Three hardened, chromed posts of 25 mm keep a lifting platform from moving sideways, and each needs a bearing that travels with the platform. Make 900 a year.

Datum: the platform's underside on the post's axis, lift down. The plate is 18.6 mm thick, with a 38 mm hole and four 6.6 mm holes on a 51 mm circle for M6 × 25 screws from above. Post positions scatter by up to 0.2 mm, and the bearing must settle on its post before it is fixed.

The stroke is 60 mm at 25 mm/s. The bearing is also the end stop, 1 mm beyond each end of travel. Below, it meets a 40 mm column whose top is 51 mm under the datum; above, a washer of 31 mm diameter whose underside is 61 mm over it.

Side load is up to 1.1 kN, possibly all on one post. A grease gun reaches it from the side, through an M6 nipple with 4.5 mm of thread.

Slow strokes in a dusty hall suit a greased plain bearing. Phosphor bronze runs well on chromed steel, and bore, groove, flange face and spigot are turned in one chucking, so they are true to each other.

The bore is 25.12 mm, for 0.12 mm of play. The bush reaches 50 mm below the platform, so it meets the column 1 mm past the stroke. Pressure is 1,100 N / (25 × 44.5 mm) = 1.0 MPa, which is light.

A 62 mm flange, 10 mm thick, holds the four M6 threads; the screws reach 6.4 mm into it. Its spigot is 37.6 mm in a 38 mm hole, which gives the 0.2 mm of float each way. The spigot is hollowed to 33 mm, so the 31 mm washer enters it and stops on the face at the platform's underside.

Halfway down, a groove 4 mm wide spreads the grease. The wall outside the groove is 4.75 mm thick, just enough for the nipple's 4.5 mm of thread.

CAD program (build123d, mm):

```python
"""Guide bush."""

import math
from build123d import *

sin, cos, tan = (lambda a, f=f: f(math.radians(a)) for f in (math.sin, math.cos, math.tan))


def circle_of(n, d, start=0, at=(0, 0)):
    """n points on a bolt circle."""
    return [(at[0] + d / 2 * cos(start + 360 * k / n), at[1] + d / 2 * sin(start + 360 * k / n)) for k in range(n)]


LEAD_IN = 0.5
CHEEK_APEX = 474
CHEEK_R = 560
END_Y = CHEEK_R - CHEEK_APEX
RAIL_R = 544
BUMPER_DEPTH = 32
FRONT_BUMPER_DEPTH = 60
LENGTH = 2 * (RAIL_R - END_Y) + BUMPER_DEPTH + FRONT_BUMPER_DEPTH
NUT_FLANGE = (62, 10)
FLANGE_HOLES = circle_of(4, 51, 45)
BUSH_FLOAT = 0.4  # lets each guide bush find its post before its screws are tightened
GUIDE_D = 25
GUIDE_PLAY = 0.12
GUIDE_BUSH_D = 36
GUIDE_BUSH_L = 50
GUIDE_SPIGOT = 38
GREASE_GROOVE = (26.5, 4)
WASHER_D = 31
DOWN = (Align.CENTER, Align.CENTER, Align.MAX)


def outline(points, plane=Plane.XY, corner=fillet):
    """A polygon of (x, y) or (x, y, size of its corner)."""
    flat = [p[:2] for p in points]
    turn = sum(a[0] * b[1] - a[1] * b[0] for a, b in zip(flat, flat[1:] + flat[:1]))
    with BuildSketch(plane) as s:
        Polygon(*(flat if turn > 0 else flat[::-1]), align=None)
        for x, y, size in (p for p in points if len(p) == 3):
            corner(s.vertices().sort_by_distance((x, y, 0))[0], size)
    return s.sketch


def half_section(*points):
    """The section of a round piece: (diameter, z) or (diameter, z, chamfer)."""
    return outline([(p[0] / 2, *p[1:]) for p in points], Plane.XZ, chamfer)


def holes(points, d, plane=Plane.XY, depth=None):
    """Holes square to the plane: right through, or so deep under it."""
    with Locations([plane * Pos(*p) for p in points]):
        Cylinder(d / 2, depth or 2 * LENGTH, align=DOWN if depth else Align.CENTER, mode=Mode.SUBTRACT)


bore, (d, t), middle = GUIDE_D + GUIDE_PLAY, NUT_FLANGE, -GUIDE_BUSH_L / 2
with BuildPart() as p:
    revolve(half_section((bore, -GUIDE_BUSH_L, 1), (GUIDE_BUSH_D, -GUIDE_BUSH_L, LEAD_IN), (GUIDE_BUSH_D, -t), (d, -t, LEAD_IN), (d, 0, LEAD_IN), (GUIDE_SPIGOT - BUSH_FLOAT, 0),
                         (GUIDE_SPIGOT - BUSH_FLOAT, 4, LEAD_IN), (WASHER_D + 2, 4), (WASHER_D + 2, 0), (bore, 0, LEAD_IN)), Axis.Z)
    holes(FLANGE_HOLES, 6)
    with Locations((0, 0, middle)):
        Cylinder(GREASE_GROOVE[0] / 2, GREASE_GROOVE[1], mode=Mode.SUBTRACT)
    holes([(0, middle)], 6, Plane.YZ.offset(GUIDE_BUSH_D / 2), GUIDE_BUSH_D / 2)

result = p.part
```
